Please design the part under a stage's table that interrupts its photo sensors. Datum: the table's underside, midway between two M3 threads; x across, y along, z down. The threads are at y ±30, 8 mm deep.

The sensors stand on the bed, with slots 5 mm wide centred on x −7.2. The slots are open at the top, z 10, and end at z 19. The two limit sensors are 292 mm apart and lie evenly about the datum at mid-stroke. The table moves 100 mm either way from there, and each limit must trip 2 mm beyond that. A third sensor in the same line gives a reference signal.

A bracket fixed to the table begins at x 5.5. The part only carries itself, at 250 mm/s, in clean air. Quantity: 200 a year.

The length follows from the trip points: 292 − 200 − 2 x 2 = 88 mm, centred on the screws. One blade then serves both limits and the reference sensor.

I laser cut it from 1.5 mm DC01 and bend it once. In the 5 mm slot that leaves 1.75 mm on each side, enough for the bend's tolerance. The blade is 17 mm high. It dips 7 mm into the slot and stays 2 mm off its bottom.

The foot is 12 mm wide and points away from the sensors' far side, over the screws. It ends 1.45 mm before the neighbouring bracket. Two 3.4 mm holes take the screws. The inner bend radius equals the sheet's thickness, which DC01 takes without cracking.

Tumbling removes burrs. The blackened finish reflects little light inside the sensors.

The model, in OpenSCAD:

```openscad
// Sensor flag.
//
// The foot's table side is z = 0, and the blade stands along +z, which is down in the stage.
// The blade's outer face is x = 0, so the brief's datum lies at x 7.95.

$fn = 96;
eps = 0.01;

STROKE = 200;
LIMIT_Y = [-165, 127];  // the two limit sensors
LIMIT_RUN = 2;
MID_Y = -27;  // the stroke's middle
CLEAR_M3 = 3.4;
SENSOR_RAIL_X = -38;
SENSOR_RAIL_W = 8;
TAB_T = 3;
SENSOR_X = SENSOR_RAIL_X - SENSOR_RAIL_W / 2 - TAB_T;
SENSOR_W = 13.4;
BEAM_X = SENSOR_X - SENSOR_W / 2;
FLAG_L = LIMIT_Y[1] - LIMIT_Y[0] - STROKE - 2 * LIMIT_RUN;
FLAG_Y = (LIMIT_Y[0] + LIMIT_Y[1]) / 2 - MID_Y;  // from the table's middle
FLAG_T = 1.5;
FLAG_H = 17;
FLAG_FOOT = 12;
FLAG_SCREW_X = -44.5;
FLAG_PITCH = 60;

FLAG_HOLES = [for (side = [-1, 1]) [FLAG_SCREW_X, FLAG_Y + side * FLAG_PITCH / 2]];

function arc(c, r, from, to, n = 24) =
    [for (i = [0 : n]) let (a = from + (to - from) * i / n) c + r * [cos(a), sin(a)]];

// a sheet bent at a radius of its thickness; its outer corner is the origin, the foot along +x, the leg along +y
module angle_section(foot, leg, t) {
    bend = [2 * t, 2 * t];
    polygon(concat(
        [[foot, 0], [foot, t]],
        arc(bend, t, 270, 180),
        [[t, leg], [0, leg]],
        arc(bend, 2 * t, 180, 270)
    ));
}

FLAG_X = BEAM_X - FLAG_T / 2;  // the blade's outer face
FLAG_SPOTS = [for (p = FLAG_HOLES) p - [FLAG_X, FLAG_Y]];

module flag() {
    difference() {
        rotate([90, 0, 0])
            linear_extrude(FLAG_L, center = true)
                angle_section(FLAG_FOOT, FLAG_H, FLAG_T);
        for (p = FLAG_SPOTS)
            translate([p[0], p[1], -eps])
                cylinder(d = CLEAR_M3, h = FLAG_T + 2 * eps);
    }
}

flag();
```
